Turns a wheel fork endlessly about its upright axis, and shows a sensor one position in each turn.

- Datum: the fork's top face, on the steering axis. The face reaches from -40 to 60 mm in x and 38 mm to each side in y; beyond its edges in y the gear's underside is free.
- It lies on that face and is clamped there by the flange of the steering spindle. The spindle's 25 mm pilot passes through into the fork, and four M5 screws stand on a 46 mm circle at 45°.
- Pinion: 20 teeth, module 1.5, axis 75 mm away, its teeth from 1 to 13 mm above the datum. The ratio is 4:1.
- An inductive sensor with 3 mm range looks down at 53 mm radius, its face 18.5 mm above the datum.
- Torque 12 N m rated, 30 N m peak, in both directions. The fork often works over the same small angle.
- Dry and open to dust; 30 a year.

A 4:1 ratio at 75 mm centres fixes 80 teeth of module 1.5, a pitch diameter of 120 mm. At peak the teeth carry 30 / 0.060 = 500 N.

The gear is 12 mm thick and 11 mm of it meets the pinion. Root stress is about 500 / (11 × 1.5 × 0.43) = 70 MPa, modest for C45. Wear is the greater risk, because the same few teeth do most of the work. They are therefore induction-hardened after hobbing.

The 25 mm bore is ground after hardening, so that distortion doesn't put the teeth off centre. Tooth thickness leaves 0.1 mm for backlash.

Four 5.5 mm holes let the spindle's screws through to the fork. One more at 53 mm radius, on the -y side, takes an M5 screw as the sensor's mark. A lock nut holds it from below, beside the fork. Its 5 mm head comes within 1.5 mm of the sensor, while the gear's own face stays 6.5 mm away and out of range.

CAD program (build123d, mm):

```python
"""Steering gear."""

import math
from functools import cache
from build123d import *

CLEAR = {3: 3.4, 4: 4.5, 5: 5.5, 6: 6.6, 8: 9}
LEAD_IN = 0.5
MODULE = 1.5
GEAR_TEETH = 80
GEAR_T = 12
BACKLASH = 0.1
HOME_R = 53
STEER_BEARING = (25, 52, 15)  # 7205
SPINDLE_PCD = 46
HERE = [Location()]
DOWN = (Align.CENTER, Align.CENTER, Align.MAX)


def nest(*patterns):
    """Every frame of each pattern inside every frame of the one before."""
    frames = HERE
    for pattern in patterns:
        frames = [a * b for a in frames for b in (pattern if isinstance(pattern, list) else [pattern])]
    return frames


def both(size):
    return (-size, size)


def polar(angle, r, z=0):
    return Rot(0, 0, angle) * Pos(r, 0, z)


def circle(d, count, start=0, z=0):
    return [polar(start + 360 * k / count, d / 2, z) for k in range(count)]


SPINDLE_HOLES = circle(SPINDLE_PCD, 4, 45)
HOME_FLAG = Pos(0, -HOME_R, GEAR_T)


def drill(pattern, d, depth):
    with Locations(*pattern):
        Cylinder(d / 2, depth, align=DOWN, mode=Mode.SUBTRACT)


def sink(pattern, d, inner_d):
    """A cone of 90 degrees, from d on the face down to inner_d."""
    with Locations(*pattern):
        Cone(inner_d / 2, d / 2, (d - inner_d) / 2, align=DOWN, mode=Mode.SUBTRACT)


def seat(pattern, d, depth):
    """An H7 bore with its lead-in."""
    drill(pattern, d, depth)
    sink(pattern, d + 2 * LEAD_IN, d)


def gear_teeth(teeth, height):
    """Involute teeth of 20 degrees, the first on +x."""
    pitch_r = MODULE * teeth / 2
    base_r, root_r, tip_r = pitch_r * math.cos(math.radians(20)), pitch_r - 1.25 * MODULE, pitch_r + MODULE

    def involute(r):
        pressure = math.acos(min(base_r / r, 1))
        return math.tan(pressure) - pressure

    def flank(r, side):
        half = (math.pi * MODULE / 2 - BACKLASH) / (2 * pitch_r) + involute(pitch_r) - involute(r)
        return r * math.cos(half), side * r * math.sin(half)

    start_r = max(base_r, root_r)
    with BuildSketch(mode=Mode.PRIVATE) as tooth:
        with BuildLine():
            for side in both(1):
                ThreePointArc(*(flank(r, side) for r in (start_r, (start_r + tip_r) / 2, tip_r)))
            Line(flank(tip_r, -1), flank(tip_r, 1))
            Polyline(flank(start_r, -1), flank(root_r - 1, -1), flank(root_r - 1, 1), flank(start_r, 1))
        make_face()
    with BuildSketch() as outline:
        Circle(root_r)
        with PolarLocations(0, teeth):
            add(tooth.sketch)
    extrude(outline.sketch, height)


@cache
def make_steering_gear():
    top = Pos(0, 0, GEAR_T)
    with BuildPart() as gear:
        gear_teeth(GEAR_TEETH, GEAR_T)
        seat([top], STEER_BEARING[0], GEAR_T)
        drill(nest(top, SPINDLE_HOLES), CLEAR[5], GEAR_T)
        drill([HOME_FLAG], CLEAR[5], GEAR_T)
    return gear.part


result = make_steering_gear()
```
